Design the ring that grips a 50 mm shaft (k5 or m5, fillets up to 2 mm) and carries two rows of barrel rollers at up to 1,500 rpm in oil or grease. It is 40 mm wide. Measured from the bearing's centre, the rollers' centres lie 41.985 mm out on lines leaning 13.2 degrees either side of the mid-plane. The rollers are 17 mm thick and 14.5 mm long, with a 48.5 mm crown radius and 0.3 mm corners, and want 0.015 mm of clearance.

A loose guide ring of 69.8 mm bore floats on the middle of this part, and slips on from one end. Each cage has a 62.8 mm flange bore, 18.0 to 19.5 mm from the mid-plane, that runs on it near the face. The heaviest roller presses with 4.4 kN in running and 43 kN in a jam. Yearly need: 50,000.

A load of 4.4 kN on a narrow rolling contact needs a hard track, so this is 100Cr6 at 60 HRC: forged, turned from both ends, hardened, ground and superfinished. By ISO 76 the permissible dent comes at about 41 kN a roller, 5% short of the jam load. Roller and track together then dent by more than 1.7 µm, a ten-thousandth of the roller's thickness, and may run rough. After a full jam the bearing must be checked for noise and vibration, and changed if it has either.

Each raceway is an arc of 50.5 mm radius. The rollers' crown is 0.96 of that, which keeps their ends unloaded in running. In a jam the load reaches them. I leave out ribs. Both raceways can then be ground in one holding, and the guide ring and filled cages slide on from the ends.

The raceways rise to a central land of 69.6 mm, which gives the guide ring 0.1 mm a side. Near each face they run out into a 62.5 mm shoulder, 0.15 mm a side inside the cage flange, with a 0.5 mm chamfer to lead it on. The wall there is 6.25 mm, and less where the R2.5 bore corners cut into it to clear the shaft's fillet.

The part in OpenSCAD (millimetres):

```openscad
// Inner ring.

$fn = 96;

WIDTH = 40;
CORNER = 2.5;
BORE = 50;  // ISO 15, cylindrical, for a k5 or m5 shaft
SPHERE_R = 50.5;  // the outer ring's raceway, a sphere about the bearing's centre; this ring's arcs share its radius
ROLLER_D = 17;
CONTACT = 13.2;  // the angle by which each row leans
GAP = 0.015;  // at each raceway: 0.06 of radial clearance, class C3, set by matching a grade of rollers
ROLLER_CENTRE = SPHERE_R - GAP - ROLLER_D / 2;  // from the bearing's centre
LAND_D = 69.6;
SHOULDER_BREAK = 0.5;
RACE_CENTRE = 2 * ROLLER_CENTRE * [cos(CONTACT), sin(CONTACT)];

race_x = RACE_CENTRE[0];
race_z = RACE_CENTRE[1];
shoulder_r = race_x - SPHERE_R;
land_z = race_z - sqrt(pow(SPHERE_R, 2) - pow(race_x - LAND_D / 2, 2));
race_angle = asin((race_z - land_z) / SPHERE_R);

function arc(centre, r, from, to, steps) =
    [for (i = [0 : steps])
        let (a = from + (to - from) * i / steps)
        centre + r * [cos(a), sin(a)]];

// upper half of the section, from the land round to the bore
upper = concat(
    arc(RACE_CENTRE, SPHERE_R, 180 + race_angle, 180, 24),
    [
        [shoulder_r, WIDTH / 2 - SHOULDER_BREAK],
        [shoulder_r - SHOULDER_BREAK, WIDTH / 2],
    ],
    arc([BORE / 2 + CORNER, WIDTH / 2 - CORNER], CORNER, 90, 180, 24)
);
lower = [for (i = [len(upper) - 1 : -1 : 0]) [upper[i][0], -upper[i][1]]];

rotate_extrude($fn = 360)
    polygon(concat(upper, lower));
```
